Design the blade for the clockwise rotors of a carrier drone, turning at 3,030 rpm in hover and 4,500 rpm at most. Two blades share a rotor and lift up to 65 N each. The blade swings on an upright pivot 37 mm from the rotor's axis, through a knurled brass bush 17 mm in diameter and 10 mm long, which is already chosen and is moulded into the root. Washers bear on both ends of the bush. A stop pin of 6 mm diameter stands 17.5 mm inward of the pivot, and the blade must fold past 90° either way before touching it. Neighbouring rotors are 850 mm apart. The blade works in rain and sun and is replaced in the field. Production takes 600 a year.

At 4,500 rpm the pull on the root matters more than the lift: about 0.01 kg·m × 471² = 2.2 kN. Glass-filled nylon, PA6-GF30, carries it, and 600 alike a year with a twisted section justify a mould. The grade must be UV-stabilised, since plain nylon grows brittle in the sun.

The tip is 344 mm from the pivot, so the disc is 762 mm across and clears its neighbour by 88 mm. The chord is widest, 62.4 mm, at 95 mm span and narrows to 26.4 mm at the tip.

The stop pin leaves 14.5 mm round the pivot, so the eye has a 14 mm radius. Beside the bush its 103 mm² sees 21 MPa on average; the local peak is to be tested. The eye's faces ramp down to the shank without a notch.

Two flutes under the shank thin it against voids, with a 2.6 mm rib between them. A 0.9 mm land along each edge gives the mould a place to part.

The model, in CadQuery:

```python
"""Blade CW."""

import math
import cadquery as cq

HUB_END_R = 14
BLADE_ROOT_T, DRAFT, EYE_RAMP = 10, 1, (1, 3)
BLADE_BUSH_D = 17
FLUTE_END, FLUTE_SPAN, FLUTE_RIB, FLUTE_WALL, FLUTE_FLOOR = 44, 15, 2.6, 1, -0.2  # two flutes under the shank keep it free of voids; the eye's legs run on beside them
BLADE = [(3, 13, 0, -13, 0, 9), (13, 12.5, 0, -13, 0, 8.9), (26, 12.5, 0.5, -14.5, -0.5, 7.3), (46, 13, 3, -22, -3, 5.7), (70, 14, 5, -36, -5.5, 4.8), (95, 14, 6, -47, -7, 4.5),
         (118, 14, 6, -43, -5, 4.3), (142, 14, 6, -35, -2.5, 4), (170, 14, 6, -27, -0.5, 3.7), (200, 14, 6, -22.5, 0.5, 3.4), (232, 14, 6, -19.5, 1.5, 3.1),
         (264, 14, 6, -17, 2, 2.8), (294, 13.5, 6, -15, 2.5, 2.5), (318, 13, 6, -14, 3, 2.3), (334, 13, 5.5, -13.5, 2, 2.1), (344, 12.5, 4, -13, -3, 1.9)]
BLADE_LAND, SHANK_SPAN = 0.9, 70  # the full section of the shank runs out into the airfoil over this span


def spun(outline):
    """The solid of an (r, z) outline about Z."""
    return cq.Workplane("XZ").polyline(outline).close().revolve(360, (0, 0), (0, 1))


def blade_lines(span, lead_y, lead_z, trail_y, trail_z, thick):
    """The control points of a section's back and face."""
    foil = [(0, 0, 0), (0.02, 0.55, 0.15), (0.3, 0.95, 1.6), (0.7, 0.25, 1.1), (1, 0, 0)]  # share of the chord, of the thickness, of the camber
    shank = [(0, 0, 0), (0.01, 0.88, 0), (0.5, 0.14, 0), (0.99, 0.88, 0), (1, 0, 0)]
    camber, run_out = 0.045 * (lead_y - trail_y), min(span / SHANK_SPAN, 1) ** 2
    shape = [[a + run_out * (b - a) for a, b in zip(*both)] for both in zip(shank, foil)]
    return [[cq.Vector(span, lead_y + u * (trail_y - lead_y), lead_z + u * (trail_z - lead_z) + c * camber + side * (BLADE_LAND / 2 + t * (thick - BLADE_LAND)))
             for u, t, c in shape] for side in (1, -1)]


def airfoil(row):
    """A cambered section with a narrow land at each edge, where the mould parts."""
    top, bottom = blade_lines(*row)
    return cq.Wire.assembleEdges([
        cq.Edge.makeBezier(top),
        cq.Edge.makeLine(top[-1], bottom[-1]),
        cq.Edge.makeBezier(bottom[::-1]),
        cq.Edge.makeLine(bottom[0], top[0]),
    ])


def blade_flutes():
    plan = (
        cq.Sketch()
        .push([(FLUTE_END / 2, 0)])
        .rect(FLUTE_END, FLUTE_SPAN)
        .reset()
        .rect(2 * FLUTE_END, FLUTE_RIB, mode="s")
        .circle(BLADE_BUSH_D / 2 + FLUTE_WALL, mode="s")
        .reset()
        .vertices("not >X")
        .fillet(0.6)
        .reset()
        .vertices(">X")
        .fillet(2.5)
        .reset()
    )
    return (
        cq.Workplane("XY", origin=(0, 0, FLUTE_FLOOR))
        .placeSketch(plan)
        .extrude(-BLADE_ROOT_T / 2, taper=-2 * DRAFT)
    )


def make_blade_ccw():
    """At 4500 rpm the root carries 2.2 kN, 21 MPa on average beside the bush; the local peak, reckoned at up to 55 MPa, is to be tested. Blades are paired by weight, and each rotor is balanced with its pair."""
    half = BLADE_ROOT_T / 2
    blade = cq.Workplane(obj=cq.Solid.makeLoft([airfoil(row) for row in BLADE]))
    rim = [(0, half), (HUB_END_R - EYE_RAMP[1], half), (HUB_END_R - half * math.tan(math.radians(DRAFT)), half - EYE_RAMP[0])]  # the eye's faces ramp down to the shank, without a notch
    eye = spun([*rim, (HUB_END_R, 0), *[(r, -z) for r, z in rim[::-1]]])
    bush = cq.Workplane("XY").circle(BLADE_BUSH_D / 2).extrude(BLADE_ROOT_T, both=True)
    return blade.union(eye).cut(blade_flutes()).cut(bush)


result = make_blade_ccw().mirror("XZ")
```
